Seal and hold two round leads, 7 mm thick, where they leave a robot joint. z runs rearward along the joint's axis, x outward. The housing's barrel is 58 mm outside and 53 mm inside, with a window 20 mm wide from z 42.6 to 53 (corner radius 2.5 mm). Outside it, a metal block leaves a pocket 23 mm wide, out to x 33.5, from z 41.3 to 56, where a flat lid closes it. The leads' axes pass x 29.5, z 47 at y ±6.5 and slant 40° forward of straight out; the jackets end at that point, and only cores go on inward, in a bundle under 3.5 mm. A pull of 30 N on either lead must not reach the cores. Dust, splashes, some oil, up to 40 °C outside. 500 a year.

Chloroprene stands oil and weather and can be bonded to the jackets. Compression moulding suits 500 a year, with a simple mould that opens along the leads, so their bores need no side cores.

The bush fills the pocket and is 0.3 mm oversize toward the barrel and the lid, so closing the lid squeezes it tight. A tongue fills the window with 0.2 mm to spare all round and stops at 27 mm radius, short of the barrel's inside.

Each bore is 6.6 mm for a 7 mm jacket, so it grips before the adhesive sets. It ends on a step, from which a 3.5 mm hole leads the cores on; the step sets how far the jacket goes in. The bond covers about 98 mm², so a 30 N pull makes 0.3 MPa.

CAD program (FreeCAD, mm):

```python
"""Lead bush. Its z runs out along the leads, from the ends of their jackets."""

import FreeCAD as App
import Part
from FreeCAD import Vector

SMALL = 0.2
BODY_D = 58
BODY_END = 56
WINDOW_W, WINDOW_FRONT, WINDOW_BACK = 20, 42.6, 53  # the leads' plugs pass through it, and their bush closes it
CORNER_R = 2.5
SADDLE_LAND = 24.5
LEAD_D, LEAD_Y, LEAD_SLANT, LEAD_END_X, LEAD_END_Z = 7, 6.5, 40, 29.5, 47  # the leads leave slanting forward
BUSH_W, BUSH_OUT, BUSH_FRONT, BUSH_SQUEEZE, TONGUE_BORE = 23, 33.5, 41.3, 0.3, 54
JACKET_GRIP = 0.4
CORE_HOLE = 3.5


def disc(d, z, height):
    """A cylinder about the z axis, its seam on the -x side."""
    cylinder = Part.makeCylinder(d / 2, height, Vector(0, 0, z))
    return cylinder.rotated(Vector(0, 0, 0), Vector(0, 0, 1), 180)


def lead_end(side):
    """Where a lead's jacket ends, its z pointing out along the lead."""
    return App.Placement(Vector(LEAD_END_X, side * LEAD_Y, LEAD_END_Z),
                         App.Rotation(Vector(0, 1, 0), 90 + LEAD_SLANT))


def window(x, length, less=0):
    width = WINDOW_W - 2 * less
    height = WINDOW_BACK - WINDOW_FRONT - 2 * less
    block = Part.makeBox(length, width, height, Vector(x, -width / 2, WINDOW_FRONT + less))
    corners = [e for e in block.Edges if e.BoundBox.XLength > 1 and e.BoundBox.YLength < 1 and e.BoundBox.ZLength < 1]
    return block.makeFillet(CORNER_R - less, corners)


def on_barrel(out, width, radius, barrel, z, height):
    """Something that stands on the barrel."""
    block = Part.makeBox(out - SADDLE_LAND, width, height, Vector(SADDLE_LAND, -width / 2, z))
    corners = [e for e in block.Edges if e.BoundBox.ZLength > 1 and e.CenterOfMass.x > out - 0.01]
    block = block.makeFillet(radius, corners)
    return block.cut(disc(barrel, z - 1, height + 2))


def bush_blank():
    """The bush without its bores, as large as it is before barrel and cover squeeze it."""
    plug = window(SADDLE_LAND - 1, BODY_D / 2 - SADDLE_LAND + 1, SMALL)
    plug = plug.cut(disc(TONGUE_BORE, BUSH_FRONT, BODY_END - BUSH_FRONT))
    pad = on_barrel(BUSH_OUT, BUSH_W, CORNER_R, BODY_D - 2 * BUSH_SQUEEZE,
                    BUSH_FRONT, BODY_END + BUSH_SQUEEZE - BUSH_FRONT)
    return plug.fuse(pad).removeSplitter()


bush = bush_blank().transformed(lead_end(0).inverse().toMatrix())
for y in (LEAD_Y, -LEAD_Y):
    bush = bush.cut(Part.makeCylinder(CORE_HOLE / 2, 2 * BUSH_W, Vector(0, y, -BUSH_W)))
    bush = bush.cut(Part.makeCylinder((LEAD_D - JACKET_GRIP) / 2, BUSH_W, Vector(0, y, 0)))

result = bush
Part.show(result)
```
